The last gear of a micro servo also forms its output shaft, which turns ±95° at up to 100 rpm. Heights count from the lower face of its bearing, a bush 1.9 mm long whose 5 mm bore closes by about 0.025 mm when fitted. At the top, 5.2 mm up, it takes a horn with a 40-tooth spline of 4.9 mm and an M2 screw that enters 4.5 mm. An 8-tooth steel pinion of module 0.3, shift +0.45, its teeth thinned by 0.02 mm for backlash, drives it at 4:1 from 6 mm away, between -4.15 and -0.15 mm. Below it a loose gear ends at -3.95 mm. A 1.38 mm shaft, which is also the output's lower journal, comes up to -1.95 mm and goes on as a 1.2 mm D to -0.5 mm; it must turn with the gear without play. Its flat lies 0.35 mm from the axis and, seen from the top, a quarter turn anticlockwise from the stop pin. A 1 x 3 mm stop pin stands 3.6 mm from the axis, up to 0.75 mm. The housing's radius is 5.07 mm. Loads: 0.177 N m at stall, with 18 N sideways at the top. 200,000 a year.

Wheel, journal and spline share one axis, so I turn them as one piece from free-cutting brass. The teeth are then hobbed and the spline and D broached.

The wheel has 32 teeth with a shift of -0.45, which keeps the 6 mm centres. Stall puts 177 / 4.8 = 37 N on the teeth, so the wheel is 3.5 mm wide, nearly all the height the pinion offers. Its teeth keep their full thickness.

The journal is 4.94 mm, which leaves about 0.035 mm of play in the fitted bush. A 5.8 mm collar below it passes a pull on the horn to the bush.

From below, a socket 1.9 mm deep centres the round shaft, and a D hole 0.01 mm tight above it holds the flat. From above, 5.1 mm of M2 thread takes the screw with room to spare.

The stop pin's seat leaves only 0.19 mm to the tooth root. It lies opposite the pinion at mid travel, behind a tooth that never meshes.

The model, in CadQuery:

```python
"""Output gear. Last wheel, journal and spline in one, with M2 for the horn, a socket for the sensor shaft and a seat for the stop pin.

The solid stands with its foot at z = 0, which is 3.85 mm below the bush's lower face. The constants spline_top, hub_top and deck_z, and the heights worked out from them, count from the servo's base, 24.8 mm below that face."""

from math import acos, cos, hypot, pi, radians, sin, sqrt, tan
import cadquery as cq


class Gear:
    def __init__(self, module, teeth, shift, tip, face, root_round, thinning):
        self.module, self.teeth, self.shift = module, teeth, shift
        self.tip, self.face = tip, face
        self.root_round, self.thinning = root_round, thinning


end_chamfer = 0.2
edge_break = 0.1
wheel_a = Gear(0.2, 42, -0.4, 8.64, 0.8, 0.06, 0.02)
wheel_b = Gear(0.2, 49, -0.4, 10.04, 0.8, 0.05, 0.02)
pinion_b = Gear(0.2, 12, 0.3, 2.92, 1.8, 0.06, 0.01)
output_wheel = Gear(0.3, 32, -0.45, 9.9, 3.5, 0.12, 0)
pressure_angle = 20
gear_boss_d = 2.6
boss_h = 0.1
wheel_gap = 0.4
run_play = 0.02
end_play = 0.05
spline_teeth, spline_d, spline_root, spline_land, spline_floor = 40, 4.9, 4.5, 0.1, 0.04
spline_top, spline_l, spline_chamfer = 30, 2.6, 0.3
horn_thread = 2
horn_mouth = 2.4
tap_drill, tap_drill_depth, tap_depth = 1.6, 5.7, 5.1  # the horn screw enters 4.5 under a horn's floor of 1.5
neck_d, hub_top = 4.2, 26.8
collar_d = 5.8
bush_bore = 5
hub_play = 0.06  # of the output's journal in the loose bush, whose bore closes when it is pressed in
stop_d, stop_l, stop_h, stop_r, stop_tight = 1, 3, 1, 3.6, 0.01  # the stop pin, and how it stands on the output wheel
sensor_bore = 1.4
tip_d = 1.2
tip_flat = 0.35
socket_depth, socket_play, socket_tight = 1.9, 0.01, 0.01  # in the output gear: the round pilot, its play, and the press fit of the D above it
deck_z = 15.7
deck_t = 1.1
thrust_h = 0.2
deck_top = deck_z + deck_t
gear_a_z = deck_top + thrust_h + end_play
gear_b_z = gear_a_z + wheel_a.face + wheel_gap
output_z = gear_b_z + wheel_b.face + pinion_b.face + 2 * end_play
wheel_top = output_z + boss_h + output_wheel.face
output_l = spline_top - output_z
hub_d = bush_bore - hub_play
sensor_d = sensor_bore - run_play
drill_point = tan(radians(90 - 118 / 2))


def polar(radius, angle):
    return radius * cos(angle), radius * sin(angle)


def root_d(gear):
    return gear.module * (gear.teeth - 2.5 + 2 * gear.shift)


def flank(gear, steps=4):
    """(radius, angle from the tooth's middle) along an involute flank, from the base circle or the root's round to the tip."""
    alpha, pitch_r = radians(pressure_angle), gear.module * gear.teeth / 2
    base_r = pitch_r * cos(alpha)
    thickness = gear.module * (pi / 2 + 2 * gear.shift * tan(alpha)) - gear.thinning
    start_r = max(base_r, root_d(gear) / 2 + 1.2 * gear.root_round)
    radii = [start_r + (gear.tip / 2 - start_r) * (k / steps) ** 1.5 for k in range(steps + 1)]
    rolled = [acos(min(base_r / r, 1)) for r in radii]
    return [(r, thickness / 2 / pitch_r + tan(alpha) - alpha - tan(a) + a) for r, a in zip(radii, rolled)]


def tooth_outline(gear):
    """The section of a spur gear, with a tooth on +x."""
    side, root_r, pitch = flank(gear), root_d(gear) / 2, 2 * pi / gear.teeth
    (start_r, foot), (tip_r, land) = side[0], side[-1]
    section = cq.Workplane("XY").moveTo(*polar(root_r, -foot))
    for mid in (k * pitch for k in range(gear.teeth)):
        section = (
            section.lineTo(*polar(start_r, mid - foot))
            .spline([polar(r, mid - a) for r, a in side[1:]], includeCurrent=True)
            .threePointArc(polar(tip_r, mid), polar(tip_r, mid + land))
            .spline([polar(r, mid + a) for r, a in side[-2::-1]], includeCurrent=True)
            .lineTo(*polar(root_r, mid + foot))
            .threePointArc(polar(root_r, mid + pitch / 2), polar(root_r, mid + pitch - foot))
        )
    outline = section.close().val()
    corners = [v for v in outline.Vertices() if hypot(v.X, v.Y) < (root_r + start_r) / 2]
    return outline.fillet2D(gear.root_round, corners)


def d_outline(diameter, flat):
    """A round with one flat on +x."""
    half = sqrt((diameter / 2) ** 2 - flat ** 2)
    return cq.Workplane("XY").moveTo(flat, -half).threePointArc((-diameter / 2, 0), (flat, half)).close()


def turned(profile):
    """The solid of a half section (radius, z) about z."""
    return cq.Workplane("XZ").polyline(profile).close().revolve(360, (0, 0, 0), (0, 1, 0))


def spline_outline():
    """Corners of the 40-tooth serration, with a tooth on +x."""
    pitch = 2 * pi / spline_teeth
    land, floor = spline_land / spline_d, spline_floor / spline_root
    return [polar(r / 2, k * pitch + a) for k in range(spline_teeth)
            for r, a in ((spline_root, floor - pitch / 2), (spline_d, -land), (spline_d, land), (spline_root, pitch / 2 - floor))]


def output_profile():
    """The outside of the output gear's blank, (radius, z) from its foot to its top."""
    wheel, collar, hub, neck, tip = output_wheel.tip / 2, collar_d / 2, hub_d / 2, neck_d / 2, spline_d / 2
    rim, shoulder, foot = wheel_top - output_z, hub_top - output_z, output_l - spline_l
    return [(gear_boss_d / 2, 0), (gear_boss_d / 2, boss_h), (wheel - edge_break, boss_h), (wheel, boss_h + edge_break), (wheel, rim), (collar, rim), (collar, rim + boss_h),
            (hub, rim + boss_h), (hub, shoulder - edge_break), (hub - edge_break, shoulder), (neck, shoulder), (neck, foot), (tip, foot),
            (tip, output_l - spline_chamfer), (tip - spline_chamfer, output_l)]


drill_r, floor = tap_drill / 2, output_l - tap_drill_depth
socket_r, seat, seat_depth = (sensor_d + socket_play) / 2, (stop_d - stop_tight) / 2, stop_l - stop_h

tooth_gaps = (
    cq.Workplane("XY")
    .circle(output_wheel.tip)
    .newObject([tooth_outline(output_wheel)])
    .toPending()
    .extrude(output_wheel.face)
    .translate((0, 0, boss_h))
)
spline_gaps = (
    cq.Workplane("XY", origin=(0, 0, output_l))
    .circle(spline_d)
    .polyline(spline_outline())
    .close()
    .extrude(-spline_l)
)
horn_hole = turned([(0, floor - drill_r * drill_point), (drill_r, floor), (drill_r, output_l - tap_depth), (horn_thread / 2, output_l - tap_depth),
                    (horn_thread / 2, output_l - (horn_mouth - horn_thread) / 2), (horn_mouth / 2, output_l), (0, output_l)])
socket = turned([(0, 0), (socket_r + end_chamfer, 0), (socket_r, end_chamfer), (socket_r, socket_depth),
                 (0, socket_depth + socket_r * drill_point)])  # its cone leads the D in and seats the shaft's shoulder
d_socket = d_outline(tip_d - socket_tight, tip_flat - socket_tight / 2).extrude(floor)
stop_seat = turned([(0, 0), (seat, 0), (seat, -seat_depth), (0, -seat_depth - seat * drill_point)])

result = (
    turned([(0, 0), *output_profile(), (0, output_l)])
    .cut(tooth_gaps)
    .cut(spline_gaps)
    .cut(horn_hole)
    .cut(socket)
    .cut(d_socket)
    .cut(stop_seat.translate((0, -stop_r, wheel_top - output_z)))  # behind a tooth that never meshes
)
```
